This part closes the upper end of a knee damper's cylinder and lets the piston rod through. Heights are from the shoulder in the cylinder on which it sits.

- Cylinder: 28 mm bore from 0, opening to 29 mm above 11.4 mm.
- Groove for a bore circlip: lower face at 12.6 mm, 1.3 mm wide. The circlip's lugs reach inward to 10.4 mm from the axis.
- Rod: 9.97 mm, chromed, strokes 43 mm at every deep bend and must be guided.
- The rod's eye comes down to 19 mm.
- Oil pressure from below: 200 bar at proof.
- Dust and sweat from above must stay out.
- A workshop must be able to change all seals.

At 200 bar the oil pushes with 10.7 kN on the ring between bore and rod, so the part is turned from 7075. A 28.9 mm flange, 1 mm thick, meets the circlip at 12.6 mm and passes through the wider mouth.

The body is 27.9 mm, which can leave a 0.1 mm gap on one side. Rubber alone would be forced into it. The outer groove is therefore 4.15 mm wide, for a 2 mm O-ring with a backup ring on its air side. The land behind it is 5.45 mm long; the circlip bears on it, and it is sheared with about 19 MPa.

Inside, from the oil upward, come a 12 mm seat for an 8 mm guide bush, a second 4.15 mm groove for the rod's seal, and a 14 mm seat for a wiper. The thinnest land, 0.85 mm under the wiper, stands in 1.5 mm and bends with about 190 MPa at proof pressure, which 7075 carries.

The neck is 17.5 mm wide, to stand inside the circlip's lugs. It ends at 17 mm, 2 mm below the rod's eye.

The part in CadQuery (millimetres):

```python
"""Gland."""

import cadquery as cq

LEAD = 0.4
BODY_TOP = 127
ROD_D = 10
GLAND_D, GLAND_SEAT, GLAND_NECK, GLAND_NECK_TOP = 28, 111, 17.5, 128
CLIP_EDGE, CLIP_SLOT = 2.1, 1.3
GLAND_TOP = BODY_TOP - CLIP_EDGE - CLIP_SLOT
GLAND_MOUTH = 29
MOUTH_FLANGE = 1
GROOVE_DEPTH = 1.6
BACKED_GROOVE_W = 4.15
GLAND_RING, GUIDE_L, ROD_SEAL, WIPER_D, WIPER_H = 3, 8, 9, 14, 3
SLIDE_PLAY, ROD_GAP = 0.1, 0.1


def band(inner, outer, z, width):
    """A groove or a plain ring, between two diameters."""
    return cq.Workplane("XY", origin=(0, 0, z)).circle(outer / 2).circle(inner / 2).extrude(width)


r, bore, flange, top = (GLAND_D - SLIDE_PLAY) / 2, ROD_D / 2 + ROD_GAP, GLAND_TOP - GLAND_SEAT, GLAND_NECK_TOP - GLAND_SEAT
rim, under = (GLAND_MOUTH - SLIDE_PLAY) / 2, flange - MOUTH_FLANGE
gland = (
    cq.Workplane("XZ")
    .polyline([
        (6 + LEAD, 0), (r - 0.2, 0), (r, 0.6), (r, under), (rim, under), (rim, flange),
        (GLAND_NECK / 2, flange), (GLAND_NECK / 2, top - 0.3), (GLAND_NECK / 2 - 0.3, top),
        (WIPER_D / 2, top), (WIPER_D / 2, top - WIPER_H), (bore, top - WIPER_H),
        (bore, GUIDE_L), (6, GUIDE_L), (6, LEAD),
    ])
    .close()
    .revolve(360, (0, 0, 0), (0, 1, 0))
    .cut(band(GLAND_D - 2 * GROOVE_DEPTH, GLAND_D, GLAND_RING, BACKED_GROOVE_W))
    .cut(band(ROD_D, ROD_D + 2 * GROOVE_DEPTH, ROD_SEAL, BACKED_GROOVE_W))
)

result = gland
```
